- Top of the handle by which a worker leads a robot. It holds switches, a socket and a knob. Datum: the tool's axis; x along the box, z outward from the flange.
- Grip: below, with its seat at z 76. Two M5 screws come up at x 70 and 86. Switch leads rise at (106, 5), and the force sensor's lead at (47, 12) through an M8 gland.
- Knob: M8 stud, 12 long, pointing at the box's end near x 13, at z 94.
- On the side y −23: a 12 mm socket at x 57 and a 16 mm emergency stop at x 104, both at z 98. The stop reaches 20 mm inside.
- A lid with a push button closes the top.
- A 5 mm key must reach flange screws at (14, ±14) from above.
- Hands push with 150 N. Oil mist. 800 a year.

Hands pull at the knob while delicate switches sit behind it, so the box is solid at the ends and hollow between. It is milled from 6061 bar. That needs no mould, and gives the knob, screws and gland sound metal for their threads.

The box is 123 mm long, 46 wide and 36 high. Its pocket is 40 mm wide, which takes the stop's 20 mm and its wiring. The walls are 3 mm, thin enough for panel nuts. The floor is 8 mm, for the thread of the two M5 screws that come up through the grip.

Towards the knob the box narrows to 16 mm, so that a key passes beside it to the flange screws. This nose is solid for 27 mm and takes the knob's stud. The corners are rounded, and the box is tumbled and anodised for the hand.

The part in CadQuery (millimetres):

```python
"""Button box."""

import cadquery as cq

GRIP_X, GRIP_SCREWS_X = 56, (70, 86)
KEYBOX_X, KEYBOX_W, KEYBOX_Z, NOSE_W, NOSE_L = (13, 136), 46, (76, 112), 16, 32
PITCH = {3: 0.5, 8: 1.25}
TAP_DRILL = {3: 2.5, 8: 6.8}

KEYBOX_FLOOR = 8
KEYBOX_TAPS = [(x, 0) for x in GRIP_SCREWS_X]
LID_TAPS = [(x, y) for x in (KEYBOX_X[0] + 21, KEYBOX_X[1] - 7) for y in (-11, 11)]
BUTTON_D = 12
SWITCH_D, KEYBOX_WALL = 16, 3
TEACH_SOCKET_HOLE, STOP_BUTTON_HOLE = (57, 98), (104, 98)
KEYBOX_WAY = (GRIP_X + 50, 5)
SENSOR_GLAND_TAP = (GRIP_X - 9, 12)


def keybox_outline():
    """Its nose tapers, to let a key at the flange screws."""
    nose, rear = KEYBOX_X
    side = [(nose, NOSE_W / 2), (nose + NOSE_L, KEYBOX_W / 2), (rear, KEYBOX_W / 2)]
    corners = [(x, -y) for x, y in side] + side[::-1]
    return (
        cq.Sketch()
        .polygon([*corners, corners[0]])
        .vertices("not <X")
        .fillet(10)
        .reset()
        .vertices("<X")
        .fillet(2)
        .reset()
    )


def keybox_pocket():
    x0, x1 = KEYBOX_X[0] + 27, KEYBOX_X[1] - 13
    pocket = cq.Sketch().rect(x1 - x0, KEYBOX_W - 2 * KEYBOX_WALL).vertices().fillet(7).reset()
    return pocket.moved(cq.Location(cq.Vector((x0 + x1) / 2, 0, 0)))


def tap(body, plane, points, m, depth):
    """Blind tapped holes, with the tap drill three pitches deeper than the thread."""
    return (
        body.copyWorkplane(plane)
        .pushPoints(points)
        .hole(m, depth)
        .copyWorkplane(plane)
        .pushPoints(points)
        .hole(TAP_DRILL[m], depth + 3 * PITCH[m])
    )


floor = cq.Workplane("XY", origin=(0, 0, KEYBOX_Z[0] + KEYBOX_FLOOR))
top = cq.Workplane("XY", origin=(0, 0, KEYBOX_Z[1]))
nose_end = cq.Workplane("ZY", origin=(KEYBOX_X[0], 0, sum(KEYBOX_Z) / 2))
front = cq.Workplane("XZ", origin=(0, -KEYBOX_W / 2, 0))

box = (
    cq.Workplane("XY", origin=(0, 0, KEYBOX_Z[0]))
    .placeSketch(keybox_outline())
    .extrude(KEYBOX_Z[1] - KEYBOX_Z[0])
)
box = box.cut(
    cq.Workplane("XY", origin=(0, 0, KEYBOX_Z[0] + KEYBOX_FLOOR))
    .placeSketch(keybox_pocket())
    .extrude(KEYBOX_Z[1] - KEYBOX_Z[0] - KEYBOX_FLOOR)
)

box = box.copyWorkplane(floor).pushPoints(KEYBOX_TAPS).hole(5, KEYBOX_FLOOR)
box = tap(box, top, LID_TAPS, 3, 7)
box = tap(box, nose_end, [(0, 0)], 8, 13)
box = box.copyWorkplane(front).pushPoints([STOP_BUTTON_HOLE]).hole(SWITCH_D + 0.2, KEYBOX_WALL)
box = box.copyWorkplane(front).pushPoints([TEACH_SOCKET_HOLE]).hole(BUTTON_D + 0.2, KEYBOX_WALL)
box = box.copyWorkplane(floor).pushPoints([KEYBOX_WAY]).hole(9, KEYBOX_FLOOR)
box = box.copyWorkplane(floor).pushPoints([SENSOR_GLAND_TAP]).hole(8, KEYBOX_FLOOR)

result = box
```
